- Holds a small drone's flight controller up against the ceiling of its bay, one piece each side of the centre line. 500 pieces a year.
- Datum: middle of the controller's front edge. The board is 25 wide and 35 long, with an upper face that is bare and flat for the first 30 mm.
- The ceiling is 1.0 mm above the board. It is flat within 17.5 mm of a point 13.5 mm behind the datum, then curves down.
- Holes in the ceiling on the centre line: 8 mm across at 4 mm behind the datum, 6 mm at 13.5, 4 mm at 22.
- Under the board, centred 5.9 mm to each side, are sockets 4.2 mm wide, 1.6 to 6.1 and 16.5 to 21 mm behind the datum. A fifth socket, 5.4 mm wide, is on the centre line, 1.6 to 6.1 mm behind the datum. A finger presses plugs up into all five.
- The controller weighs 3 g. Worst load: a 1 m fall stopped within about 2 mm.
- The board carries a gyro, which dislikes motor vibration.

Double-sided foam sheet, 1 mm thick, fills the gap, sticks to both faces and puts something soft between gyro and frame. It is laser cut on its liner, so no cutting die is needed.

Each strip is 5 × 18 mm, centred 6.8 mm from the centre line and 12.5 mm behind the datum. There its inner edge clears the 8 mm hole by 0.3 mm, and all of it lies under flat ceiling. It also backs the rear socket over its full length and more than half of the front one, so the board doesn't bend much when a plug is pressed in. The socket on the centre line has no strip above it, but the board spans only 8.6 mm there, from strip to strip.

A 1 m fall stopped in 2 mm is 500 g, or 15 N on the controller. Over two strips, about 180 mm², that is 0.08 MPa; the bond is to be tested. The corners are rounded by 1 mm.

The model, in CadQuery:

```python
"""Foam tape, one strip.

The origin is the middle of its lower face, which sticks to the controller, and not the brief's datum; y runs along the strip.
"""

import cadquery as cq

TAPE_W = 5
TAPE_L = 18
TAPE_T = 1
TAPE_R = 1

result = (
    cq.Workplane("XY")
    .rect(TAPE_W, TAPE_L)
    .extrude(TAPE_T)
    .edges("|Z")
    .fillet(TAPE_R)
)
```
